The rear opening of an outdoor robot's plastic shell, 196 x 138 mm, needs a removable door that also carries the ventilation. Measured from the opening's centre, eight M4 threaded inserts stand at x 0 and ±107 mm and y 0 and ±78 mm, leaving out the centre; they hold the door 1.4 mm off the shell, over a foam gasket. Two fans with 60 mm frames and a 50 mm hole pitch sit 6 mm behind the door's outer face at x ±50 mm and blow outward through it. They weigh 55 g each. An aluminium rain cowl, 176 mm wide, is joined for good to the outside, from 48 mm below to 34.5 mm above the centre. An M18 distance sensor looks out 52 mm above the centre. Hands touch the edges at every service. 100 a year are needed.

A flat sheet is enough here: the fans weigh 110 g together and eight screws hold the rim. I use 1.5 mm 5052, which can be welded to the aluminium cowl, and powder-coat it after welding. The door measures 232 x 174 mm, so it overlaps the opening by 18 mm all round for the gasket.

Each fan blows through five slots, 48 x 4 mm at a pitch of 8 mm, about 940 mm² in all. They fill the space between the fan's four fixing points and stay under the cowl. More rows would run into the standoffs, which press into 7.1 mm holes.

The sensor's 18.5 mm hole lies above the cowl, so its view is free. All openings are laser-cut in one go. The outline's edges are broken 0.3 mm on both sides for the hands that lift it.

The part in CadQuery (millimetres):

```python
"""Service door."""

import cadquery as cq

CLEAR = {2.5: 2.9, 3: 3.4, 4: 4.5, 5: 5.5, 6: 6.6, 8: 9}
EDGE_BREAK = 0.3  # on sheet that is too large or limp to tumble: flat panels are chamfered on the router, and blanks are brushed by hand before they are formed


def both(size):
    return (size, -size)


PANEL_W = 232
PANEL_H = 174
PANEL_T = 1.5
PANEL_RIM = 18
PANEL_R = 8
PANEL_SPOTS = [
    (x, y)
    for x in (0, *both((PANEL_W - PANEL_RIM) / 2))
    for y in (0, *both((PANEL_H - PANEL_RIM) / 2))
    if x or y
]
VENT = (48, 4)
VENT_PITCH = 8
VENT_ROWS = 5
FAN_X = 50
FAN_PITCH = 50
REAR_SONAR_UP = 52
REAR_SONAR_D = 18
FAN_POST_D = 7.1
FAN_POSTS = [(x + dx, y) for x in both(FAN_X) for dx in both(FAN_PITCH / 2) for y in both(FAN_PITCH / 2)]

front_panel = (
    cq.Workplane("XY")
    .box(PANEL_W, PANEL_H, PANEL_T, centered=(True, True, False))
    .edges("|Z")
    .fillet(PANEL_R)
    .faces("|Z")
    .edges()
    .chamfer(EDGE_BREAK)
    .faces(">Z")
    .workplane(origin=(0, 0, PANEL_T))
    .pushPoints(PANEL_SPOTS)
    .hole(CLEAR[4])
)

service_door = (
    front_panel
    .rarray(2 * FAN_X, VENT_PITCH, 2, VENT_ROWS)
    .slot2D(*VENT)
    .cutThruAll()
    .pushPoints(FAN_POSTS)
    .hole(FAN_POST_D)
    .pushPoints([(0, REAR_SONAR_UP)])
    .hole(REAR_SONAR_D + 0.5)
)

result = service_door
```
